This is the upper half of the housing of a classroom robot's drive module; 5,000 a year. Datum: the middle of the wheel axle, x to the rear, y along the axle, z up.

- Meets the lower half at z = 0. Its outline is a barrel along y, 80 mm across, 74 mm at y = ±43.5, with a neck to the nose. Along the rear, from y = ±14.6 to ±39, a lip on the lower half stands up 1.6 mm behind the outer 1.3 mm of the wall.
- Four 2.2 x 9.5 mm screws (heads 4.2 mm) at x = ±32, y = ±27.5, driven from above.
- A round coupling, 63 mm across, faces up at z = 54. Its flange, 67 mm across at z = 40 to 42, already rests on parts below and has eight 3 mm notches, 45 degrees apart. Hold it down against 26 N and stop it turning. Its four pockets, 10 mm deep, must stay open at the edge.
- An equal coupling faces the nose at x = -54, half in each shell.
- Couplings 67.4 mm across turn in the ends at y = ±43.5.
- Half of a 20.8 mm push button at the rear. Its flange, 23.6 mm across, must not come out past x = 35.4.

The shell has to drop straight down over parts already in place, so everything in it is shaped along z. It is moulded in ABS with a 2.4 mm wall and 0.6 degrees of draft, parted at the axle.

The screws sit in deep wells open at the top, with 1.8 mm under each head, so one screwdriver direction closes the module.

A neck rises to a rim 70 mm across round the top coupling. Eight ribs end 0.05 mm above its flange and take the 26 N pull. Four more ribs are pointed and enter the flange's notches, so they find their place although nobody can see them.

The nose coupling lies in half a groove with a key; the lower half closes it. The rims are notched where the coupling pockets run out: four times at the top, twice at the nose. Round the turning couplings a lip leaves about 0.6 mm, so nothing rubs. Two ribs beside the button's bore stop its flange from coming out.

The part in FreeCAD (millimetres):

```python
"""Drive upper shell."""

import math
import FreeCAD as App
import Part
from FreeCAD import Vector

WALL = 2.4
DRAFT = 0.6  # on every moulded wall
FACE_R = 35  # a shell's rim round a coupling
RIM_ROUND, BLEND_R = 1.3, 3
BARREL_R = 40
DRIVE_HALF = 54
DRIVE_END, DRIVE_END_R = 43.5, 37
TOP_NECK_R, NOSE_NECK_R = 39.7, 39.4
DRIVE_SCREW_X, DRIVE_SCREW_Y = 32, 27.5
LIP_H = 1.6
ST22 = (2.2, 4.2, 1.8, 1.7, 2.4)
WELL_FLOOR = 1.8
ARMS = 4
PLATE_R = 31.5
COUPLING_H, COUPLING_WALL = 14, 2
INSIDE = COUPLING_H - COUPLING_WALL  # from a coupling's face down to its flange
TOOTH_LEAN = 2.5
POCKET_H = 10
NOTCH_W = 6.8
KEY_R = 32.1
KEY_W = 3
EMBLEM_R = 12.6
BUTTON_R = 10.4
BUTTON_STOP = 35.4


def tan(degrees):
    return math.tan(math.radians(degrees))


def frame(origin, x_dir, z_dir):
    """The placement with this origin, x direction and z direction."""
    x, z = Vector(*x_dir), Vector(*z_dir)
    return App.Placement(Vector(*origin), App.Rotation(x, z.cross(x), z, "ZXY"))


def shift(x, y, z):
    return App.Placement(Vector(x, y, z), App.Rotation())


def turn_z(degrees):
    return App.Placement(Vector(0, 0, 0), App.Rotation(Vector(0, 0, 1), degrees))


def placed(shape, placement):
    return shape.transformed(placement.toMatrix())


def outline(points):
    """A flat shape through these corners."""
    return Part.Face(Part.makePolygon([*points, points[0]]))


def turned(points):
    """A body of revolution about z through the corners (r, z)."""
    return outline([Vector(r, 0, z) for r, z in points]).revolve(Vector(0, 0, 0), Vector(0, 0, 1), 360)


def post(r, z0, z1, lean=DRAFT):
    """A round pin or hole with draft: radius r at z0, wider at z1."""
    return turned([(0, z0), (r, z0), (r + abs(z1 - z0) * tan(lean), z1), (0, z1)])


def block(x0, x1, y0, y1, z0, z1):
    return Part.makeBox(abs(x1 - x0), abs(y1 - y0), abs(z1 - z0), Vector(min(x0, x1), min(y0, y1), min(z0, z1)))


def rib(x0, x1, y0, y1, z0, z1, lean=DRAFT):
    """A rib with draft: the rectangle at z0, wider at z1."""
    y0, y1 = min(y0, y1), max(y0, y1)
    grow = abs(z1 - z0) * tan(lean)
    low, high = (0, grow) if z1 > z0 else (grow, 0)
    # a wedge tapers along y, so it is drawn lying down and then stood up
    wedge = Part.makeWedge(
        x0 - low, min(z0, z1), -y1 - low, -y1 - high, x0 - high,
        x1 + low, max(z0, z1), -y0 + low, -y0 + high, x1 + high,
    )
    return wedge.rotated(Vector(0, 0, 0), Vector(1, 0, 0), 90)


def prism(points, start, end):
    """The outline (y, z), drawn out along x from start to end."""
    return outline([Vector(start, y, z) for y, z in points]).extrude(Vector(end - start, 0, 0))


def rim_round(skin, reach, side):
    """The rounding between a barrel's skin and its end face: its points on the skin, halfway and on the end face."""
    y = side * (reach - RIM_ROUND)
    x = skin.Center.x + math.sqrt((skin.Radius - RIM_ROUND) ** 2 - (y - skin.Center.y) ** 2)
    centre = Vector(x, y, 0)
    out = (centre - skin.Center).normalize()
    up = Vector(0, side, 0)
    return centre + out * RIM_ROUND, centre + (out + up).normalize() * RIM_ROUND, centre + up * RIM_ROUND


def barrel_profile(mid_r, end_r, half, inset=0.0, neck=False):
    """Half section of a barrel, radius across and length upward; a neck is its upper half. inset: how far inside the skin; a room runs out past the ends."""
    reach = half + (1 if inset > 0 else 0)
    radius = lambda z: mid_r - inset - (mid_r - end_r) * (z / half) ** 2
    start = 0 if neck else -reach
    low, mid, top = [Vector(radius(z), z, 0) for z in (start, (start + reach) / 2, reach)]
    low_end, top_end = low, top
    top_round, low_round = [], []
    if not inset:
        skin = Part.Circle(low, mid, top)
        top, bend, top_end = rim_round(skin, reach, 1)
        top_round = [Part.Arc(top, bend, top_end).toShape()]
        if not neck:
            low, bend, low_end = rim_round(skin, reach, -1)
            low_round = [Part.Arc(low_end, bend, low).toShape()]
    lines = Part.makePolygon([top_end, Vector(0, reach, 0), Vector(0, start, 0), low_end]).Edges
    return Part.Face(Part.Wire([Part.Arc(low, mid, top).toShape(), *top_round, *lines, *low_round]))


def barrel(at, *sizes, **options):
    profile = barrel_profile(*sizes, **options).rotated(Vector(0, 0, 0), Vector(1, 0, 0), 90)
    return placed(profile.revolve(Vector(0, 0, 0), Vector(0, 0, 1), 360), at)


def lip(sizes, outer, inner, start, end, height):
    """A strip of a barrel's wall between two insets, standing on the parting plane."""
    up = Vector(0, 0, height)
    strip = barrel_profile(*sizes, outer).extrude(up).cut(barrel_profile(*sizes, inner).extrude(up))
    return strip.common(block(0, 50, start, end, -1, height + 1))


def seat_lip():
    return placed(turned([(PLATE_R + 0.3, 2), (PLATE_R + 0.3, -1.8), (38, -3.2), (38, 2)]), turn_z(200))


def seat():
    """What a split shell holds a fixed coupling by: the rim's lip, a groove for the flange and a key in it"""
    above = turned([(32, -10.4), (32, 0.25 - INSIDE), (38, -0.35 - INSIDE), (38, -9.8)])
    below = turned([(31, -COUPLING_H - 0.35), (31, -15.6), (38, -16.3), (38, 0.35 - COUPLING_H)])
    key = block(KEY_R + 0.3, 37, 0.15 - KEY_W / 2, KEY_W / 2 - 0.15, -11, -15)
    return seat_lip().fuse([
        placed(above, turn_z(200)),
        placed(below, turn_z(200)),
        key,
        placed(key, turn_z(180)),
    ])


def end_draft():
    """What the draft takes off a split shell's end face, which lies on z = 0 and is parted along y = 0."""
    return prism([(0, -0.05), (40, -0.05 - 40 * tan(DRAFT)), (40, 1), (-40, 1), (-40, -0.05 - 40 * tan(DRAFT))], -40, 40)


def notch(arm):
    """Where a coupling's pocket goes on through the shell's rim."""
    slope = tan(TOOTH_LEAN)
    ends = [(0, 1), (0, -POCKET_H), (NOTCH_W - POCKET_H * slope, -POCKET_H), (NOTCH_W + slope, 1)]
    return placed(prism(ends, 29, 39), turn_z(90 * arm))


def screw_well(screw, length):
    """Upright from the parting: the boss, and the well with its clearance hole."""
    well = post(screw[1] / 2 + 0.2, WELL_FLOOR, length).fuse(post(screw[4] / 2, -1, WELL_FLOOR + 1, 0))
    return post(screw[1] / 2 + 1.4, -1, length), well


DRIVE_BARREL = (BARREL_R, DRIVE_END_R, DRIVE_END)
SIDES = [frame((0, 0, 0), (1, 0, 0), (0, -1, 0)), frame((0, 0, 0), (-1, 0, 0), (0, 1, 0))]  # left and right, z outward
TOP_SEAT = shift(0, 0, DRIVE_HALF)
NOSE_SEAT = frame((-DRIVE_HALF, 0, 0), (0, 0, 1), (-1, 0, 0))
DRIVE_SCREWS = [turn_z(turn) * shift(DRIVE_SCREW_X, side * DRIVE_SCREW_Y, 0) for turn in (0, 180) for side in (-1, 1)]
LIP_SPANS = [(EMBLEM_R + 2, 39), (-39, -EMBLEM_R - 2)]


def drive_barrel(inset=0.0):
    return barrel(frame((0, 0, 0), (-1, 0, 1), (0, 1, 0)), *DRIVE_BARREL, inset)


def drive_body(inset=0.0):
    top = barrel(frame((0, 0, 0), (-2, 1, 0), (0, 0, 1)), TOP_NECK_R, FACE_R, DRIVE_HALF, inset, neck=True)
    nose = barrel(frame((0, 0, 0), (0, -1, 2), (-1, 0, 0)), NOSE_NECK_R, FACE_R, DRIVE_HALF, inset, neck=True)
    body = drive_barrel(inset).fuse(top).fuse(nose).removeSplitter()
    if not inset:
        body = body.makeFillet(BLEND_R, [e for e in body.Edges if isinstance(e.Curve, Part.BSplineCurve)])
    return body


def button_bore():
    return placed(post(BUTTON_R + 0.2, 30, 43, 0), frame((0, 0, 0), (0, 1, 0), (1, 0, 0)))


def drive_skin():
    ring = post(EMBLEM_R, 35, 43, 0).rotated(Vector(0, 0, 0), Vector(0, 1, 0), 90)
    skin = drive_body().fuse(ring.common(drive_barrel(-0.8)))
    for end in (NOSE_SEAT * turn_z(90), *(side * shift(0, 0, DRIVE_END) for side in SIDES)):
        skin = skin.cut(placed(end_draft(), end))
    return skin


def drive_room():
    """The inside that both drive shells share: nose seat, lips round the turning couplings and two ribs that stop the button."""
    room = drive_body(WALL).cut(placed(seat(), NOSE_SEAT))
    side_lip = turned([(34.1, DRIVE_END + 2), (34.5, DRIVE_END - 1.3), (37, DRIVE_END - 2.5), (37, DRIVE_END + 2)])
    room = room.cut([placed(side_lip, side) for side in SIDES])
    return room.cut([rib(BUTTON_STOP, 45, side * (BUTTON_R + 0.4), side * (EMBLEM_R + 0.2), 0, end) for side in (-1, 1) for end in (-35, 35)])


boss, well = screw_well(ST22, 45)
key_half, key_end = KEY_W / 2 - 0.3, -COUPLING_H - 2
# pointed, so that it finds the notch in the top coupling's flange
key = rib(KEY_R + 0.4, 37, -key_half, key_half, key_end, -1).common(
    prism([(side * y, z) for side in (1, -1) for y, z in ((0.4, key_end), (2, key_end + 4), (2, 0))[::side]], 30, 40)
)

room = drive_room().cut(placed(seat_lip(), TOP_SEAT))
# stops for the top coupling's flange
stop = rib(PLATE_R + 0.5, 37, -0.65, 0.65, 0.05 - INSIDE, -1)
room = room.cut([placed(stop, TOP_SEAT * turn_z(22.5 + i * 180 / ARMS)) for i in range(2 * ARMS)])
room = room.cut([placed(key, TOP_SEAT * turn_z(45 + i * 360 / ARMS)) for i in range(ARMS)])
room = room.cut([placed(boss, screw) for screw in DRIVE_SCREWS])
room = room.cut([placed(rib(0, 8, -0.8, 0.8, 2, 30), screw) for screw in DRIVE_SCREWS[:2]])

part = drive_skin().cut(room)
part = part.common(block(-100, 100, -100, 100, 0, 100))
part = part.cut(button_bore())
for arm in (0, 3):
    part = part.cut(placed(notch(arm), NOSE_SEAT))
for arm in range(ARMS):
    part = part.cut(placed(notch(arm), TOP_SEAT))
part = part.cut([placed(well, screw) for screw in DRIVE_SCREWS])
for start, end in LIP_SPANS:
    part = part.cut(lip(DRIVE_BARREL, WALL / 2, WALL + 0.5, start - 0.3, end + 0.3, LIP_H + 0.2))

result = part.removeSplitter()
Part.show(result)
```
